- Foremost cross-member of a submersible's frame. It joins two bow beams and carries the towing eye and instruments.
- Datum: the boat's centreline.
- Behind it: 80 mm square beams, mitred at 45°, centred 366 mm each side.
- On top: the eye's plate in the middle, 70 mm fore-and-aft by 20 mm; and two 12 mm shelves, each held by M6 screws 60 and 200 mm out.
- Beneath: lamp, camera, sonar and lamp, 3 to 6 kg each, on M10 studs 10 mm long at 300 and 110 mm each side.
- A tow pulls forward with 3.6 kN, 705 mm above the bar.
- Two a year; the boat dives to 6000 m in seawater.

I match the beams with 80 mm square tube in 316, so tops and undersides run flush. The 45° mitres spread each beam to 113 mm, ending 423 mm out. A bar 892 mm long passes them by 23 mm for the weld.

The tow twists the bar about its axis with 3.6 × 0.745 = 2.7 kN m, half to each side. In a closed 10 mm wall that is only about 14 MPa of shear. The wall is there for the threads: a 10 mm stud gets its full length in the lower wall, and nothing needs a nut inside the tube.

Four M10 holes are tapped below and four M6 above, at the places given. The shelf screws may run through into the hollow. Both ends are sawn square and left open, so the sea fills the bar.

The part in build123d (millimetres):

```python
"""Nose bar. x runs to starboard from the port end, so the boat's centreline is at x = 446; y looks forward, z up."""

from functools import cache
from math import atan2, cos, degrees, radians, sin, tan
from build123d import *

TOW_X = 390
FRAME_TOP, GIRDER_Y, GIRDER_X, GIRDER = 1430, 1145, (1100, 4200), (100, 200, 16)
MAST_X = 3030
POST_X = 6550
POST_Z = (680, 3000)
BOX, HEAVY_BOX = (100, 100, 6), (100, 100, 12.5)
POST, STAY, STAY_SLOPE, BOW_TUBE = (120, 80, 8), (50, 80, 5), 8.5, (80, 80, 10)
BOOM_ANGLE = 20
LEG_FOOT_Y, LEG_ANGLE = 1120, 38
LIFT_LUG = (150, 50)
RIB_T = 12
RIB_X = {"Bow rib": 1260, "Shelf rib": 2700, "Waist rib": 4150, "Tail rib": 5905}
BOW_BEAM_Y, BOW_BEAM_ANGLE = 1190, 45
SKID_Y = 955
KNEE_Z = 800
TRAY_Z = 585
BATTERY_TRAY = (2925, 4585, 1240, 15)
TRAY_ARM = (60, 60, 5)
HOPPER = (200, 200, 4)
HOPPER_Z = (820, 1400)
NOSE_SCREW_Y = (60, 200)
MOUNT_Y = 1280
UPPER_ARM = 600
LARGE = dict(d=150, flats=130, hub=100, deep=22, core=60, circle=35, m=10, flat_m=12, apart=30)  # rotary actuators
ARM_TUBE = (100, 130, 4)
STUD = 10  # lamps, sensors and anodes stand on an M10 stud
Z = Vector(0, 0, 1)
UP = (Align.CENTER, Align.CENTER, Align.MIN)
SIDES = (-1, 1)  # port, starboard


def sind(a):
    return sin(radians(a))


def cosd(a):
    return cos(radians(a))


def tand(a):
    return tan(radians(a))


GIRDER_LOW, GIRDER_IN, GIRDER_OUT = FRAME_TOP - GIRDER[1], GIRDER_Y - GIRDER[0] / 2, GIRDER_Y + GIRDER[0] / 2
TAIL_PLATE_X = POST_X + POST[1] / 2
LIFT_X = MAST_X - BOX[0] / 2 + LIFT_LUG[0] / 2
STAY_X = (LIFT_X + LIFT_LUG[0] / 2, POST_X - POST[1] / 2)
KNEE_ANGLE = degrees(atan2(GIRDER_Y - SKID_Y, GIRDER_LOW - KNEE_Z))
NOSE_BAR_X = TOW_X + BOW_TUBE[0] / 2
BOW_BEAM_RUN = RIB_X["Bow rib"] - RIB_T / 2 - NOSE_BAR_X
BATTERY_Z = TRAY_Z + BATTERY_TRAY[3]
TUBES = {  # width, height, wall, length, (mitre, bevel) at the start and at the end
    "Main girder": (*GIRDER, GIRDER_X[1] - GIRDER_X[0]),
    "Cross beam": (GIRDER[0], GIRDER[1], 6, 2 * GIRDER_IN),
    "Strut beam": (*BOX, 2 * SKID_Y + BOX[0]),
    "Tail boom": (*HEAVY_BOX, (TAIL_PLATE_X - GIRDER_X[1]) / cosd(BOOM_ANGLE), (BOOM_ANGLE, 0), (BOOM_ANGLE, 0)),
    "Mast leg": (*HEAVY_BOX, (LEG_FOOT_Y - LIFT_LUG[1] / 2) / sind(LEG_ANGLE), (LEG_ANGLE, 0), (LEG_ANGLE - 90, 0)),
    "Backstay": (*STAY, (STAY_X[1] - STAY_X[0]) / cosd(STAY_SLOPE), (0, -STAY_SLOPE), (0, -STAY_SLOPE)),
    "Fin post": (*POST, POST_Z[1] - POST_Z[0]),
    "Knee": (*BOX[:2], GIRDER[2], (GIRDER_LOW - KNEE_Z) / cosd(KNEE_ANGLE), (KNEE_ANGLE, 0), (KNEE_ANGLE, 0)),
    "Hanger": (50, 100, 6, GIRDER_LOW - BATTERY_Z),
    "Keel": (*BOX, BATTERY_TRAY[1] - BATTERY_TRAY[0]),
    "Tray arm": (*TRAY_ARM, BATTERY_TRAY[2] / 2 - BOX[0]),
    "Bow beam": (*BOW_TUBE, BOW_BEAM_RUN / cosd(BOW_BEAM_ANGLE), (BOW_BEAM_ANGLE, 0), (BOW_BEAM_ANGLE, 0)),
    "Nose bar": (*BOW_TUBE, 2 * (BOW_BEAM_Y - BOW_BEAM_RUN * tand(BOW_BEAM_ANGLE) + BOW_TUBE[0])),
    "Thruster stub": (*BOX, MOUNT_Y - GIRDER_OUT),
    "Shot hopper": (*HOPPER, HOPPER_Z[1] - HOPPER_Z[0]),
    "Upper arm tube": (*ARM_TUBE, UPPER_ARM - LARGE["d"] - 20)}


def bore(at, along, d, depth):
    with Locations(Plane(at, z_dir=along)):
        Cylinder(d / 2, depth, align=UP, mode=Mode.SUBTRACT)


def box_tube(name, *holes):
    """Hollow section along x; holes are (at, along, diameter, depth)."""
    w, h, wall, length, *ends = TUBES[name]
    with BuildPart() as part:
        with BuildSketch(Plane.YZ.offset(-200 if ends else 0)):
            RectangleRounded(w, h, 1.5 * wall)
            RectangleRounded(w - 2 * wall, h - 2 * wall, wall / 2, mode=Mode.SUBTRACT)
        extrude(amount=length + (400 if ends else 0))
        for x, side, (mitre, bevel) in zip((0, length), (Keep.TOP, Keep.BOTTOM), ends):
            split(bisect_by=Plane((x, 0, 0), z_dir=(1, -tand(mitre), -tand(bevel))), keep=side)
        for hole in holes:
            bore(*hole)
    return part.part


NOSE_STUDS = (-300, -110, 110, 300)


@cache
def make_nose_bar():
    return box_tube("Nose bar", *[((TUBES["Nose bar"][3] / 2 + y, 0, -BOW_TUBE[1] / 2), Z, STUD, BOW_TUBE[2]) for y in NOSE_STUDS],
                    *[((TUBES["Nose bar"][3] / 2 + s * y, 0, BOW_TUBE[1] / 2), -Z, 6, BOW_TUBE[2]) for s in SIDES for y in NOSE_SCREW_Y])


result = make_nose_bar()
```
